We need a removable cover for the wiring hatch in the top of a cart's control cabinet; 200 a year.

Datum: the centre of the screw pattern, x across and y along. The hatch is 114 mm wide in x and runs from y = 0 to 200. Six M4 threads lie at x = ±65 and y = −180, 0 and 180. A 2 mm spacer at each screw stops the cover and sets the squeeze of a foam frame 16 mm wide, which will be cut to follow your outline.

Round magnets, 64 mm across, stand at x = ±107, y = −75, and are put down by hand while the cover is on. That leaves 150 mm between them. Two pins on the cabinet top guide the plate that carries them, and centre it while the magnets are still 6 mm up.

Someone will lean on it with 200 N. It sees spatter, dust and splashes.

Nothing here needs a fold: a flat plate of 2 mm DC01, laser cut and powder coated, closes the hatch.

It is 146 mm wide. The screws then pass through the middle of the 16 mm foam, and the magnets clear the edges by 2 mm a side. Its length is 430 mm, so one end lies 15 mm past the hatch's edge at y = 200 and gives the foam a land there. The other end matches, so the cover fits either way round.

For the 200 N hand load I take a strip 100 mm wide across the 130 mm between screws: 200 × 130 / 4 / 67 mm³ = 97 MPa, well inside what the sheet bears.

Six 4.5 mm holes suit the M4 screws, and the corners have a 3 mm radius.

CAD program (CadQuery, mm):

```python
"""Hatch cover."""

import cadquery as cq

HATCH, HATCH_PITCH = (146, 430, 2), (130, 180)
CLEAR = {2.5: 2.9, 3: 3.4, 4: 4.5, 5: 5.5, 6: 6.6, 8: 9, 10: 11, 12: 14}

cover = (
    cq.Workplane("XY")
    .box(*HATCH, centered=(True, True, False))
    .edges("|Z")
    .fillet(3)
    .faces(">Z")
    .workplane(origin=(0, 0, 0))
    .rarray(*HATCH_PITCH, 2, 3)
    .hole(CLEAR[4])
)

result = cover
```
